In a 2U server, this part holds four full-height PCIe cards lying flat, or two double-width ones of 1.5 kg each. All sizes run from the machine's centre plane, front and underside. It goes against a partition whose outer face is at 82 mm, between the partition's foot and the cover at 2 and 87 mm, with the side wall at 218 mm. Card brackets stand at 757 mm from the front, with their screw tabs seated at 204.7 mm. Slots are at heights 14.3, 34.6, 55.0 and 75.3 mm; cards reach 312 mm forward. The riser board's screws are at 612 and 735 mm, heights 13 and 75 mm. The partition has M3 clearance holes at 515 and 748 mm, height 77 mm, and a 30 mm lead passage at 545 mm, height 44 mm. Air flows front to rear. The other side of the machine needs a mirrored arrangement. Total 6,000 a year.

A mirrored pair would mean two parts. Turned upside down, one cage fits the other side, provided that its fixings are symmetrical about 44 mm height. So I put tapped collars at heights 11 and 77 mm and use whichever pair is on top. Two 1.5 kg cards put only about 25 N of pull on those two screws together; shock still needs a test.

The cage is one strip of 1 mm galvanised steel, 80 mm high, turret-punched and bent three times. The long web lies on the partition. The front and rear walls leave 316.5 mm between them for a 312 mm card. The last flange, at 204.7 mm, has four M3 collars for the bracket screws.

Each slot has a 90 x 12 mm window in the rear wall. The front wall has two 46 x 68 mm air windows, and the 10 mm strip between them carries screw holes for the extenders of long cards.

The part in OpenSCAD (millimetres):

```openscad
// GPU cage. The right cage; the left one is the same, upside down.

$fn = 96;
eps = 0.01;

HEIGHT = 88;
T = 1;  // chassis sheet; the inside bend radius is one thickness
H = 0.5;  // half of the sheet
M3 = 3;
COLLAR_H = 1.1;
STANDOFF_D = 4.2;
SIDES = [-1, 1];
SLOT_PITCH = 20.32;
LANE = 81;
PASSAGE_Y = 545;
PASSAGE_D = 30;
CAGE_Y = [440, 757];
CAGE_Z = HEIGHT / 2;
CAGE_H = 80;
CAGE_OUT = 204.7;
SLOT_Z = [for (i = [0:3]) CAGE_Z + 0.8 + (i - 1.5) * SLOT_PITCH];

RISER_HOLES = [for (y = [612, 735], s = SIDES) [y, CAGE_Z + s * 31]];
CAGE_SCREWS = [for (y = [515, 748], s = SIDES) [y, CAGE_Z + s * 33]];
BLANK_SCREW = [-6.4, -4.5];
BLANK_SCREWS = [for (z = SLOT_Z) [CAGE_Y[1] - BLANK_SCREW[0], z - BLANK_SCREW[1]]];

front = CAGE_Y[0];
back = CAGE_Y[1];
web = LANE + T + H;
low = CAGE_Z - CAGE_H / 2;
high = CAGE_Z + CAGE_H / 2;
left = web - H;  // faces of the web
right = web + H;
r = T;  // inside and outside bend radii
R = 2 * T;

// Centres of the bends
front_bend = [left + R, front - H + R];
back_bend = [left + R, back + T - R];
flange_bend = [CAGE_OUT - R, back + R];

function arc(centre, radius, from, to, steps = 24) =
    [for (i = [0:steps])
        let (a = from + (to - from) * i / steps)
        centre + radius * [cos(a), sin(a)]];

// Cylinders along x at [y, z] points, from x towards way
module rods(points, x, d, h, way = 1) {
    for (p = points)
        translate([x, p[0], p[1]])
            rotate([0, way * 90, 0])
                cylinder(d = d, h = h);
}

// Extruded and tapped M3 holes in a sheet; the collars rise from its face at x, along way.
module collars(points, x, way) {
    difference() {
        union() {
            children();
            rods(points, x - way * H, M3 + T, H + COLLAR_H, way);
        }
        rods(points, x - way * (T + eps), M3, T + COLLAR_H + 2 * eps, way);
    }
}

module bent_sheet() {
    translate([0, 0, low])
        linear_extrude(high - low)
            polygon(concat(
                [[CAGE_OUT, front - H]],
                arc(front_bend, R, 270, 180),
                arc(back_bend, R, 180, 90),
                arc(flange_bend, r, 270, 360),
                [[CAGE_OUT - T, back + 13], [CAGE_OUT, back + 13]],
                arc(flange_bend, R, 360, 270),
                arc(back_bend, r, 90, 180),
                arc(front_bend, r, 180, 270),
                [[CAGE_OUT, front + H]]
            ));
}

module cage() {
    difference() {
        bent_sheet();

        // Card slots
        for (z = SLOT_Z)
            translate([146, back + T / 2, z])
                cube([90, T + 2 * eps, 12], center = true);

        // air windows, and screw holes for the cards' extenders
        for (x = [116, 172])
            translate([x, front, CAGE_Z])
                cube([46, T + 2 * eps, CAGE_H - 12], center = true);
        for (z = SLOT_Z)
            translate([144, front, z])
                rotate([90, 0, 0])
                    cylinder(d = 3.4, h = T + 2 * eps, center = true);

        // Cable passage and riser standoffs in the web
        rods([[PASSAGE_Y, CAGE_Z]], left - eps, PASSAGE_D, T + 2 * eps);
        rods(RISER_HOLES, left - eps, STANDOFF_D, T + 2 * eps);
    }
}

collars(BLANK_SCREWS, CAGE_OUT - T, -1)
    collars(CAGE_SCREWS, right, 1)
        cage();
```
